Under each of the three lowest blade rows of a turbomolecular pump stands a fixed disc, made of two of these halves, which turns the gas back toward the next stage; that makes 2,400 halves a year. The rotor is one piece, so a half must slide in from the side, round a 100 mm drum; with the disc's underside as zero, the blades above it start at 4 mm and any below end at -1 mm; all reach 138 mm across, run clockwise at 33,000 rpm, seen from above, and rise clockwise at 16 to 23°. Rings with a 139.2 mm bore pinch the disc's rim from above and below, and a skirt of 143.5 mm bore surrounds it, all in high vacuum.

A half disc with 22 thin vanes, needed 2,400 times a year, suits sheet: 5052-H32, 0.5 mm thick, slit by laser, with the vanes bent up. This alloy bends without cracking at the 0.5 mm inner radius, and no stamping die is needed.

The vanes stand at 17° and rise against the rotation, opposite to the blades. Their tips reach 2.9 mm above the underside, which leaves 1.1 mm to the blades above. Seen from above, only about 0.7 mm stays open beside each vane, so few molecules fly straight back.

The outside diameter is 143.2 mm, so the rings grip a flat rim 2 mm wide all round. The bore of 101.6 mm clears the drum by 0.8 mm. Vanes end within 68.5 mm radius, inside the rings' bore. Each hangs on a web about 0.8 mm wide between an inner and an outer rim. The halves meet with a 0.2 mm gap, so they can't push each other out of place.

The model, in build123d:

```python
"""Lower stator."""

import math
from collections import namedtuple
from build123d import *

BLADE_T = 0.8
Stage = namedtuple("Stage", "hub high blades root_t root_angle tip_angle vanes vane_angle")
LOWER = Stage(100, 3, 36, BLADE_T, 23, 16, 22, 17)
STATOR_D, STATOR_T, STATOR_RIM, HUB_GAP, SPLIT, SLIT = 143.2, 0.5, 2, 0.8, 0.2, 0.5
VANE_D, VANE_ARC, VANE_WEB, VANE_R, BEND_K = 136, 176, 1.3, 0.5, 0.38


def vane_layout(stage):
    """A stator vane and its window in the flat, with its root along +x, and the vanes' angles on a half disc."""
    step, inner, outer = VANE_ARC / stage.vanes, stage.hub / 2 + HUB_GAP + STATOR_RIM, VANE_D / 2
    short, long = (r * math.tan(math.radians(step)) - VANE_WEB for r in (inner, outer))
    outline = [(inner, 0), (outer, 0), (outer, long), (inner, short)]
    window = [(inner - SLIT, 0), (outer + SLIT, 0), (outer + SLIT, long + SLIT), (inner - SLIT, short + SLIT)]
    return outline, window, [(180 - VANE_ARC) / 2 + k * step for k in range(stage.vanes)]


stage = LOWER

outline, window, angles = vane_layout(stage)
(outer, long), (inner, short) = outline[2:]
hinge = Axis((0, 0, STATOR_T + VANE_R), (1, 0, 0))
bent = math.radians(stage.vane_angle) * (VANE_R + BEND_K * STATOR_T)
with BuildPart() as vane:
    with BuildSketch(Plane.XZ), Locations((inner, 0)):
        Rectangle(outer - inner, STATOR_T, align=Align.MIN)
    revolve(axis=hinge, revolution_arc=stage.vane_angle)
    with BuildSketch(mode=Mode.PRIVATE) as leaf:
        Polygon((inner, 0), (outer, 0), (outer, long - bent), (inner, short - bent), align=None)
    extrude(leaf.face().rotate(hinge, stage.vane_angle), STATOR_T)
with BuildPart() as half:
    places = [Rot(0, 0, angle) for angle in angles]
    with BuildSketch():
        Circle(STATOR_D / 2)
        Circle(stage.hub / 2 + HUB_GAP, mode=Mode.SUBTRACT)
        split(bisect_by=Plane.ZX.offset(SPLIT / 2))
        with Locations(places):
            Polygon(*window, align=None, mode=Mode.SUBTRACT)
    extrude(amount=STATOR_T)
    with Locations(places):
        add(vane.part)

result = half.part
```
